Can you design a tyre for a small outdoor robot? Nobody at the site will check pressures or mend punctures.

The rim is aluminium, 96 mm in diameter and 70 mm wide between two flanges of 100 mm. The axle's centre runs 70 mm above the floor. A leg passes over the wheel with its underside 78 mm above the axle.

Each wheel carries 204 N at up to 4 km/h, over paving, smooth hall floors and 40 mm cable covers. The corner wheels are also steered while the robot stands, with only 5 N m of steering torque, so the contact should resist twisting as little as possible. Drive torque peaks at 8 N m.

It runs wet with rain and dilute, water-based disinfectant, from 5 to 40 °C. The yearly need is 300.

No air, so the tyre is solid natural rubber, which grips well and stands the knocks of cable covers. It is compression-moulded in two halves that part at the crown. That tool is simple enough for 300 a year, and the profile falls away from the parting line on both sides, so the tyre releases.

Bore and width follow the rim: 96 and 70 mm. The plain bore is bonded on, so drive torque needs no teeth or inserts, and the flanges keep the edges in place.

The outside is 140 mm, which puts the axle 70 mm up and leaves 8 mm under the leg. The tread is strongly crowned, with an arc of about 46 mm radius that drops to about 113 mm diameter where the shoulders begin. On a flat floor it touches only near the middle, so it twists more easily than a flat tread would. The rubber is 22 mm thick under the crown, where the load is, and about 3 mm at the edges. The shoulders are rounded to 8 mm.

The model, in build123d:

```python
"""Tyre."""

from build123d import *

TYRE_D, TYRE_W, TYRE_SHOULDER_D = 140, 70, 108
RIM_D = 96

half = TYRE_W / 2
with BuildPart() as tyre:
    with BuildSketch(Plane.XZ) as section:
        with BuildLine():
            Polyline((TYRE_SHOULDER_D / 2, half), (RIM_D / 2, half), (RIM_D / 2, -half), (TYRE_SHOULDER_D / 2, -half))
            ThreePointArc((TYRE_SHOULDER_D / 2, -half), (TYRE_D / 2, 0), (TYRE_SHOULDER_D / 2, half))
        make_face()
        fillet(section.vertices().group_by(Axis.X)[-1], 8)
    revolve(axis=Axis.Z)

result = tyre.part
```
